The idle end of a vacuum robot's brush roller runs in a ball bearing, and this part holds that bearing in the roller's housing.

Datum: the bearing's outer side face, on the roller's axis.

- Bearing: 5 × 11 × 5 mm, lying from 0 to 5 mm toward the roller. The roller's 5 mm stub passes it by 0.2 mm on the outside.
- Housing pocket, open below: 15.6 mm wide at its mouth, 14 mm below the axis, and 15.15 mm wide at its roof, 7.55 mm above the axis. A removable guard closes it 7.55 mm below the axis.
- A stop on the guard lies 2.1 mm outside the datum.
- The part stays on the roller when the user lifts it out to clear hair.
- Radial load up to 9 N. Hair and dust.
- 60,000 a year.

A square block, 15 × 15 mm, fits the pocket from below and cannot turn in it, so the bearing's outer ring stands still without any fastener. Roof and guard hold it with at least 0.05 mm above and below; the block's draft makes this 0.13 mm at the closed end.

It is moulded in ABS, 7.8 mm long. The bore grips the bearing at 10.96 mm over its inner 2 mm and opens toward the mouth, so the bearing starts easily and still stays on when the roller is pulled out. The thinnest wall beside it is 2 mm.

The outer end is closed, which keeps hair away from that side of the bearing. A recess 0.8 mm deep in this floor clears the inner ring and the tip of the stub. The floor's 2 mm rim puts the cap's outer face 0.1 mm from the stop.

The corners are rounded by 2 mm. The gate sits on one of them, where its trace stands free of the pocket.

The part in build123d (millimetres):

```python
"""Bearing cap. z = 0 is its closed outer face, 2 mm outside the datum; z runs toward the roller."""

import math
from functools import cache
from build123d import *

WALL = 2
DRAFT = 0.6
LEAD = 0.4  # chamfer that leads the bearing into its seat


def disc(d, *centres):
    with BuildSketch() as sketch:
        with Locations(*centres or [(0, 0)]):
            Circle(d / 2)
    return sketch.sketch


def rect(x0, x1, y0, y1, r=0):
    with BuildSketch() as sketch:
        with Locations(((x0 + x1) / 2, (y0 + y1) / 2)):
            if r:
                RectangleRounded(abs(x1 - x0), abs(y1 - y0), r)
            else:
                Rectangle(abs(x1 - x0), abs(y1 - y0))
    return sketch.sketch


def tile(size, at=(0, 0), r=0, grow=0):
    w, h = size[0] / 2 + grow, size[1] / 2 + grow
    return rect(at[0] - w, at[0] + w, at[1] - h, at[1] + h, r)


def tapered(profile, z0, z1, draft=DRAFT, on=Plane.XY):
    """Solids of a profile drawn at z0 and extruded to z1, narrowing on the way by the draft."""
    solids = []
    for face in (f for p in (profile if isinstance(profile, list) else [profile]) for f in p.faces()):
        solid = Solid.extrude(face.moved(Location((0, 0, z0))), (0, 0, z1 - z0))
        if draft:
            sides = [f for f in solid.faces() if abs(f.normal_at().Z) < 0.5]
            solid = solid.draft(sides, Plane((0, 0, z0), z_dir=(0, 0, z1 - z0)), draft)
        solids.append(solid.moved(on.location))
    return solids


def pad(profile, z0, z1, draft=DRAFT, on=Plane.XY):
    add(tapered(profile, z0, z1, draft, on))


def pocket(profile, z0, z1, draft=DRAFT, on=Plane.XY):
    add(tapered(profile, z0, z1, draft, on), mode=Mode.SUBTRACT)


def bore(d, centres, z0, z1, on=Plane.XY):
    """Holes that a plain core pin makes."""
    pocket(disc(d, *centres), z0, z1, 0, on)


def seating(d, centres, mouth, floor):
    """A hole that grips over its last 2 mm and opens from there toward its mouth."""
    land = floor + math.copysign(2, mouth - floor)
    bore(d, centres, floor, land)
    pocket(disc(d, *centres), land, mouth, -DRAFT)


def lead_in(d, centres, face, inward, lead=LEAD, on=Plane.XY):
    """Chamfers the mouths of holes; inward is 1 where they run up from the face, -1 where they run down."""
    depth = lead + 0.1
    pocket(disc(d + 2 * lead, *centres), face, face + inward * depth, 45, on)


CAP = 15
CAP_Y = (-86.5, -78.7)


@cache
def make_bearing_cap():
    length = CAP_Y[1] - CAP_Y[0]
    with BuildPart() as cap:
        pad(tile((CAP, CAP), r=2), length, 0)
        seating(10.96, [(0, 0)], length, WALL)
        lead_in(11.05, [(0, 0)], length, -1)
        pocket(disc(8.6), WALL, 1.2, 5)
    return cap.part


result = make_bearing_cap()
```
